Owners wind a small clockwork robot with a loose key that they slide on and off by hand; 50,000 a year are needed. Along the winding axis, measured from the robot's middle plane, the arbor's 2.7 mm square ends at 18 mm and the key butts on a 5 mm collar at 9 mm. It passes a 7 mm hole in the body's side at 20 mm.

An arm swings close above the axis and stands out to 27.8 mm, so whatever the fingers turn must sweep round outside it. Winding takes up to 80 N·mm, and a strong hand may apply 250 N·mm once the spring is solid. The key is on show when the toy stands on a shelf.

The key needs a square socket, a stem long enough to clear the arm, and wings for two fingers. All of it can come from one blank of 1 mm steel, with no joint between stem and wings.

The stem is folded into a square tube with a 2.8 mm socket, 0.1 mm over the arbor, and holds 9 mm of its length. Outside it measures 4.8 mm, about 5.5 mm over the rounded corners, so it passes the 7 mm hole. It is 24 mm long. With the neck, that puts the nearest edge of the wings about 6 mm outside the arm.

The wings are two 12 mm lobes, 17.8 mm apart, each with a 6.4 mm hole. At 250 N·mm each finger pushes with 250/17.8 = 14 N.

The corner of the tube opposite the seam runs on as a trough through the wings and stiffens them. The weak place is the 1 mm neck before they begin, an open angle about 5 mm round and 1 mm thick: 250/(0.29 × 5 × 1²) = about 170 N/mm² in shear at full hand torque, above the 80 to 160 at which soft steel yields in shear. In soft steel, a strong hand can twist it for good. So the blank is HC340LA, a cold-rolled steel with a yield of at least 340 N/mm², about 195 in shear, which is 25 above the load. Its rolling direction lies across the folds, which all run along the stem, so that it takes their 0.5 mm inside radius. It springs back more than soft steel, and the tools must overbend it to hold the 2.8 mm socket. The neck still has to be tested.

The part in FreeCAD (millimetres):

```python
"""Key. The stem is folded square about z, from its mouth at z = 0, with its seam in the corner on +x.
The opposite corner runs on as a trough, and a wing is bent out from each of its walls."""

import FreeCAD as App
import Part
from FreeCAD import Vector
from math import atan2, cos, degrees, pi, radians, sin, sqrt, tan

LAP = 0.03                  # each wall's end stands back by this at the seam
PIVOT_PLAY = 0.1            # play of the socket on the arbor's square
KEY_T, KEY_STEM, KEY_SCARF, KEY_NECK = 1, 24, 3, 8      # sheet of steel HC340LA, as soft steel would yield at the neck
WING_PITCH, WING_R, WING_HOLE_D, WING_SADDLE = 17.8, 6, 6.4, 12
SQUARE = 2.7


def polar(radius, angle, centre=(0, 0)):
    return (centre[0] + radius * cos(radians(angle)), centre[1] + radius * sin(radians(angle)))


def bearing(a, b):
    return degrees(atan2(b[1] - a[1], b[0] - a[0]))


def inset(points, by):
    """The corners of an open line moved to its left."""
    moved = []
    for k, p in enumerate(points):
        before, after = bearing(points[k - 1], p), bearing(p, points[(k + 1) % len(points)])
        before, after = after if k == 0 else before, before if k == len(points) - 1 else after
        half = ((after - before + 180) % 360 - 180) / 2
        moved.append(polar(by / cos(radians(half)), before + half + 90, p))
    return moved


def strip(points, thickness, radius):
    """The section of a sheet that is folded along this middle line, with this inside radius."""
    sides, ends = [], []
    for by in (thickness / 2, -thickness / 2):
        line = inset(points, by)
        first, last = Vector(*line[0], 0), Vector(*line[-1], 0)
        edges, at = [], first
        for k in range(1, len(points) - 1):
            before = bearing(points[k - 1], points[k])
            turn = (bearing(points[k], points[k + 1]) - before + 180) % 360 - 180
            side = 1 if turn > 0 else -1        # the bend's centre lies on this side, 1 for left
            centre = inset(points, side * (radius + thickness / 2))[k]
            r = radius + thickness / 2 - side * by
            a, b, c = [Vector(*polar(r, before - side * 90 + turn * f, centre), 0) for f in (0, 0.5, 1)]
            edges += [Part.LineSegment(at, a).toShape(), Part.Arc(a, b, c).toShape()]
            at = c
        edges.append(Part.LineSegment(at, last).toShape())
        sides.append(edges)
        ends.append((first, last))
    left, right = sides
    mouth, tip = [Part.LineSegment(a, b).toShape() for a, b in zip(*ends)]
    return Part.Face(Part.Wire([*left, tip, *right[::-1], mouth]))


KEY_SOCKET = SQUARE + PIVOT_PLAY
KEY_SIDE = KEY_SOCKET + KEY_T
KEY_KEEL = (-KEY_SIDE / sqrt(2), 0)

ease, start = KEY_T * tan(pi / 8), KEY_STEM + KEY_T
flank, shoulder = polar(KEY_SIDE, 45, KEY_KEEL), polar(KEY_SIDE - KEY_T + ease, 45, KEY_KEEL)
root = shoulder[1] + 2 * ease
lobe = (WING_PITCH / 2, KEY_STEM + KEY_NECK)
saddle = (0, lobe[1] + sqrt((WING_SADDLE + WING_R) ** 2 - lobe[0] ** 2))
top = saddle[1] - sqrt(WING_SADDLE ** 2 - root ** 2)
stem = [flank, polar(KEY_SIDE - KEY_T / 2 - LAP, -45, flank)]
neck = [polar(KEY_SIDE - KEY_T - PIVOT_PLAY, 45, KEY_KEEL)]
trough = [shoulder, (shoulder[0], root)]

lengths = []
for half, low, high in ((stem, 0, KEY_STEM), (neck, KEY_STEM, start), (trough, start, top)):
    section = strip([*half[::-1], KEY_KEEL, *[(x, -y) for x, y in half]], KEY_T, KEY_T / 2)
    section.translate(Vector(0, 0, low))
    lengths.append(section.extrude(Vector(0, 0, high - low)))
key = lengths[0].multiFuse(lengths[1:])

for s in (-1, 1):       # the seam opens toward the wings
    y = -(KEY_T + LAP) / 2
    corners = [Vector(KEY_T + ease, y, 0), Vector(KEY_SIDE, y, -KEY_SCARF), Vector(KEY_SIDE, y, 0)]
    scarf = Part.Face(Part.makePolygon(corners + corners[:1])).extrude(Vector(0, KEY_T + LAP, 0))
    scarf.rotate(Vector(0, 0, 0), Vector(0, 0, 1), -45 * s)
    scarf.translate(Vector(0, s * flank[1], KEY_STEM))
    key = key.cut(scarf)


def on_wing(p):
    """A point of the wing's outline, on the wing's back."""
    return Vector(shoulder[0] - KEY_T / 2, p[0], p[1])


def wing_line(a, b):
    return Part.LineSegment(on_wing(a), on_wing(b)).toShape()


def wing_arc(a, b, c):
    return Part.Arc(on_wing(a), on_wing(b), on_wing(c)).toShape()


def crown(a, b, radius):
    """The middle of the short arc from a to b that bulges to the left."""
    chord = sqrt((b[0] - a[0]) ** 2 + (b[1] - a[1]) ** 2)
    sagitta = radius - sqrt(radius ** 2 - chord ** 2 / 4)
    return polar(sagitta, bearing(a, b) + 90, ((a[0] + b[0]) / 2, (a[1] + b[1]) / 2))


crest, armpit = polar(WING_R, bearing(lobe, saddle), lobe), polar(WING_R, -100, lobe)
outline = Part.Wire([
    wing_line((root, top), (root, start)),
    wing_line((root, start), (root + ease, start)),
    wing_arc((root + ease, start), crown((root + ease, start), armpit, WING_R), armpit),
    wing_arc(armpit, polar(WING_R, 0, lobe), crest),
    wing_arc(crest, crown(crest, (root, top), WING_SADDLE), (root, top)),
])
wing = Part.Face(outline).extrude(Vector(KEY_T, 0, 0))
wing = wing.cut(Part.makeCylinder(WING_HOLE_D / 2, 3 * KEY_T, on_wing(lobe) - Vector(KEY_T, 0, 0), Vector(1, 0, 0)))
key = key.multiFuse([wing, wing.mirror(Vector(0, 0, 0), Vector(0, 1, 0))]).removeSplitter()

result = key
Part.show(result)
```
